Inside the track beam of a tracked mower, a screw adjuster pushes the front idler forward, and this part takes the thrust: up to 6.6 kN when both strands of the track pull at the drive's peak. The beam is a 5 mm steel channel, open downward, 120 mm wide inside with 5 mm bend radii, and its web's underside lies 52 mm above the adjuster's axis. The adjuster turns by its 22 mm neck in this part and bears on it with a 30 mm hexagon. Mud gets in; 600 are needed a year.

The thrust goes straight through a plate set across the channel. I use 8 mm S235, 120 mm wide to meet both cheeks and 75 mm high, welded to the cheeks and to the web above. The top corners are cut by 7 mm to clear the channel's bend radii.

The neck turns in a 22.8 mm hole, loose enough to work with mud in it. The hole is closed all round, with 11.6 mm of plate below, so the adjuster can't drop out.

Taken as a strip fixed at both cheeks, the plate sees 6,600 N x 120 mm / 8 = 99 N m. At the hole, 52 mm of width is left, and the stress is about 180 MPa, before counting the weld along the top. In 6 mm it would be about 320 MPa and would yield. The plate is flat and laser-cut, hole included.

CAD program (CadQuery, mm):

```python
"""Bulkhead. Carries the adjuster's neck and takes its thrust; origin on the adjuster's axis."""

import cadquery as cq

PLATE = 5
THICK = 8
CARCASS = 20
LUG_H = 16
IDLER_R = 102
TRACK_IN = CARCASS + LUG_H  # height of the inner face over the ground
IDLER_Z = TRACK_IN + IDLER_R
BEAM_IN = 120
BEAM_TOP = 195
BULKHEAD_LOW = 115
ADJUSTER_NECK = 22
ADJUSTER_PLAY = 0.4

half, top, low = BEAM_IN / 2, BEAM_TOP - PLATE - IDLER_Z, BULKHEAD_LOW - IDLER_Z
plate = (
    cq.Workplane("XY")
    .polyline([(-half, low), (half, low), (half, top - 7), (half - 7, top), (7 - half, top), (-half, top - 7)])
    .close()
    .moveTo(0, 0)
    .circle(ADJUSTER_NECK / 2 + ADJUSTER_PLAY)
    .extrude(THICK)
)

result = plate
```
